The trip latch of a circuit breaker swings through 41.5° on this shaft. The latch is a steel plate 8 mm thick with a 10 mm bore; it must stay square and centred midway between two mechanism plates. Those plates are 4 mm thick, 72 mm apart inside, and have 8 mm holes in which the shaft turns. Nothing may stand out beyond their outer faces.

While latched, the shaft carries at most 0.7 kN across its middle. If the breaker trips during closing, the latch is thrown against a buffer with an estimated 3.6 kN. How much of that reaches the shaft is not known, so allow for all of it until tests tell. Indoors, lightly greased, 15,000 operations. Make 20,000 a year.

The latch sits in the middle of a 72 mm span, so bending governs. With the full 3.6 kN each plate carries 1.8 kN, 34 mm from the latch's side: 61 N m. On the thinner half of the shaft, 9.5 in diameter, that is 61,000/84 = 730 MPa. Mild steel would bend, so I take 42CrMo4 as quenched and tempered bar. It remains a point to test.

The two halves differ so that the latch can be fitted. It slides over the 9.5 side and is pressed on a seat, 10.03 in diameter and 8 long, until it meets the shoulder of the 12 mm side. That shoulder sets it in the middle and square.

The ends are 7.92 journals in the plates' 8 mm holes. Their shoulders stand 0.2 inside each plate, which locates the shaft without clips but lets it float 0.2 either way. Journals 4.2 long would finish flush outside only while it stands in the middle, and with the float one end would stand out by 0.2. So both are 3.9 long: the ends lie 0.3 inside the plates' outer faces when it is centred, and never less than 0.1. Being round throughout, it is turned from both ends.

The part in CadQuery (millimetres):

```python
"""Latch shaft."""

import cadquery as cq

TIGHT = 0.03  # interference of pressed studs
PLAY = 0.08  # clearance of pins and journals
FRAME_IN = 36
FRAME_T = 4
FRAME_OUT = FRAME_IN + FRAME_T


def stepped(*steps, start=0, edge=0.3):
    """A turned piece along Z: (diameter, length) for each step, with both ends chamfered."""
    body, z = cq.Workplane("XY"), start
    for diameter, length in steps:
        body = body.union(cq.Workplane("XY", origin=(0, 0, z)).circle(diameter / 2).extrude(length))
        z += length
    return body.faces("<Z or >Z").edges().chamfer(edge)


# The journals end 0.3 inside the plates' outer faces, since the shaft floats 0.2 either way
result = stepped((8 - PLAY, 3.9), (12, 31.8), (10 + TIGHT, 8), (9.5, 31.8), (8 - PLAY, 3.9), start=0.3 - FRAME_OUT)
```
